- Keeps the overhanging front of a bench instrument, with its screen, from swaying against the column behind it.
- Datum: mid-plane x 0; column's front face y 0, forward negative; z 0 lies 13 mm above all the screws.
- Column: a thin front sheet with two plain holes for M4 screws from behind, at x ±70. The threads must be in this part.
- Front: the side covers' flanges have their rear faces at y −141.5, from x 133 to 153 on each side. M4 screws at x ±143 come from behind, pass through this part and those flanges, and end in the screen's surround.
- Room: between the side covers, x ±153; 46 mm upward.
- Load: a hand leaning with 50 N, in the worst case sideways.
- Out of sight, dry. 200 a year.

Sideways sway is a shear load, and a flat sheet is stiffest in its own plane. So the brace is a single horizontal sheet between column and front, not a pair of struts.

It tapers from 300 mm wide at the front, where the screws are 286 mm apart, to 170 mm at the column. A push of 50 N at the front makes 50 x 141.5 = 7,100 N mm, which is about 50 N in and out at each of the two rear screws, 140 mm apart. M4 threads take that easily.

Flanges 22 mm deep fold down at both ends to meet the two vertical faces, and they stop the sheet from buckling. The rear one has 5.4 mm holes for clinch nuts, the front one plain 4.5 mm holes.

It is 1.52 mm galvanised DX51D, laser-cut and folded. Nobody sees it, so it needs no paint. The ends stay 3.5 mm clear of the side covers.

CAD program (FreeCAD, mm):

```python
"""Brace."""

import FreeCAD as App
import Part
from FreeCAD import Vector
from math import sqrt

AFT = Vector(0, 1, 0)
CLEARANCE = {3: 3.4, 4: 4.5, 5: 5.5, 6: 6.6}
SHEET, BEND_R, FLANGE = 1.52, 1.6, 22
SIDE_X = 155
LEDGE_X = 85
FIXING_X = 143
CLINCH_HOLE = 5.4
SEAM = -143
BRACE_Z, BRACE_SCREW_Z = 630, 617


def both(x):
    return -x, x


def folded(reach, y, way, t=SHEET, r=BEND_R):
    """Bent sheet from -reach to reach along x: one leg hangs down at y, the other runs from there along y toward way (1 or -1)."""
    def at(u, z):
        return Vector(-reach, y + way * u, z)

    def bend(radius):
        middle = r + t - radius / sqrt(2)
        return Part.Arc(at(r + t - radius, -r - t), at(middle, -middle), at(r + t, radius - r - t)).toShape()

    section = Part.Wire([
        Part.makeLine(at(FLANGE, 0), at(r + t, 0)),
        bend(r + t),
        Part.makeLine(at(0, -r - t), at(0, -FLANGE)),
        Part.makeLine(at(0, -FLANGE), at(t, -FLANGE)),
        Part.makeLine(at(t, -FLANGE), at(t, -r - t)),
        bend(r),
        Part.makeLine(at(r + t, -t), at(FLANGE, -t)),
        Part.makeLine(at(FLANGE, -t), at(FLANGE, 0)),
    ])
    return Part.Face(section).extrude(Vector(2 * reach, 0, 0))


front, reach = SEAM + SHEET, SIDE_X - 5

# keeps bezel and side panels from swaying
web = Part.Face(Part.makePolygon([
    Vector(-reach, front + FLANGE, -SHEET),
    Vector(reach, front + FLANGE, -SHEET),
    Vector(LEDGE_X, -FLANGE, -SHEET),
    Vector(-LEDGE_X, -FLANGE, -SHEET),
    Vector(-reach, front + FLANGE, -SHEET),
])).extrude(Vector(0, 0, SHEET))
brace = web.multiFuse([folded(reach, front, 1), folded(LEDGE_X, 0, -1)]).removeSplitter()

screw_z = BRACE_SCREW_Z - BRACE_Z
holes = [Part.makeCylinder(CLEARANCE[4] / 2, 2 * SHEET, Vector(x, SEAM, screw_z), AFT) for x in both(FIXING_X)]
holes += [Part.makeCylinder(CLINCH_HOLE / 2, SHEET, Vector(x, -SHEET, screw_z), AFT) for x in both(70)]

result = brace.cut(holes)
Part.show(result)
```
